A camera drone is built from 25 mm aluminium tubes, held by these halves: 27 pairs, and two that close on another part. One shape must serve above and below, on hub, arms and camera mount: 56 an aircraft, 2,800 a year.

- Two M3 bolts, 31 mm apart, straddle the tube and close the pair.
- The back is flat and 15 mm from the tube's axis, so that a pair fits between plates 30 mm apart.
- The pair must grip the tube before its halves meet.
- Where a plate backs the half, the tube presses with up to 400 N. Where only bolt heads hold it, with up to 60 N.
- In the hub, pairs stand 45° apart on a 60 mm radius: keep within 44 mm across the tube and 10 mm along it.
- Outdoors, low mass.

At 2,800 a year a simple mould pays, where milling would cost machine time on every piece. Glass-filled nylon gives the stiffness. The mould parts on the split face, so outer faces have 1° of draft and the bolt cores 0.6°.

The form keeps the walls thin: an arch 6 mm wide round the tube, two 7 mm bolt bosses, and a 2.4 mm web that joins them. Overall it is 38 × 7 mm.

The crown ends in a flat at 15 mm, about 7 × 5.5 mm, which lies on the plate. So 400 N passes through in compression at roughly 10 MPa. Without a plate, 60 N bends the crown with 60 × 31/8 = 233 N·mm. At 5.5 × 2.5 mm that is 41 MPa, acceptable for this nylon.

Each half stops 0.25 mm short of the tube's axis, which leaves 0.5 mm to pinch. Fillets of 0.6 mm ease the web's roots.

CAD program (build123d, mm):

```python
"""Clamp half."""

import math
from functools import cache
from build123d import *

TUBE_D = 25
CLAMP_H, CLAMP_SPLIT, CLAMP_PITCH, CLAMP_T = 15, 0.25, 31, 7
CLAMP_W, CLAMP_WEB, CLAMP_ARCH_R, CLAMP_HOLE_D = CLAMP_PITCH + CLAMP_T, 2.4, 15.4, 3.3
DRAFT, CORE_DRAFT = 1, 0.6
CLAMP_BOLTS = [(0, -CLAMP_PITCH / 2), (0, CLAMP_PITCH / 2)]
UP = (Align.CENTER, Align.CENTER, Align.MIN)


def trough(length, x=0.0):
    """The room that a tube along x takes."""
    return Pos(x - length / 2, 0, 0) * Solid.make_cylinder(TUBE_D / 2, length, Plane.YZ)


def clamp_cores():
    """The bolt holes of a moulded clamp half, with draft."""
    height = CLAMP_H - CLAMP_SPLIT
    core = Solid.make_cone(CLAMP_HOLE_D / 2 + height * math.tan(math.radians(CORE_DRAFT)), CLAMP_HOLE_D / 2, height)
    return [Pos(x, y, CLAMP_SPLIT) * core for x, y in CLAMP_BOLTS]


@cache
def make_clamp_half():
    with BuildPart() as clamp:
        with BuildSketch(Plane.XY.offset(CLAMP_SPLIT)):
            Rectangle(CLAMP_T - 1, CLAMP_W)
        extrude(amount=CLAMP_H - CLAMP_SPLIT, taper=DRAFT)
        Cylinder(CLAMP_ARCH_R, CLAMP_T, rotation=(0, 90, 0), mode=Mode.INTERSECT)
        with BuildSketch(Plane.XY.offset(CLAMP_SPLIT)):
            Rectangle(CLAMP_WEB, CLAMP_PITCH)
        extrude(amount=CLAMP_H - CLAMP_SPLIT, taper=DRAFT)
        with Locations(*[(x, y, CLAMP_SPLIT) for x, y in CLAMP_BOLTS]):
            Cone(CLAMP_T / 2, CLAMP_T / 2 - (CLAMP_H - CLAMP_SPLIT) * math.tan(math.radians(DRAFT)), CLAMP_H - CLAMP_SPLIT, align=UP)
        add([trough(2 * CLAMP_T), *clamp_cores()], mode=Mode.SUBTRACT)
        roots = [e for e in clamp.edges() if abs(abs((at := e @ 0.5).X) - CLAMP_WEB / 2) < 0.35 and at.Z < CLAMP_H - 0.1 and math.hypot(at.Y,
                at.Z) > CLAMP_ARCH_R - 1]
        fillet(roots, 0.6)
    return clamp.part


result = make_clamp_half()
```
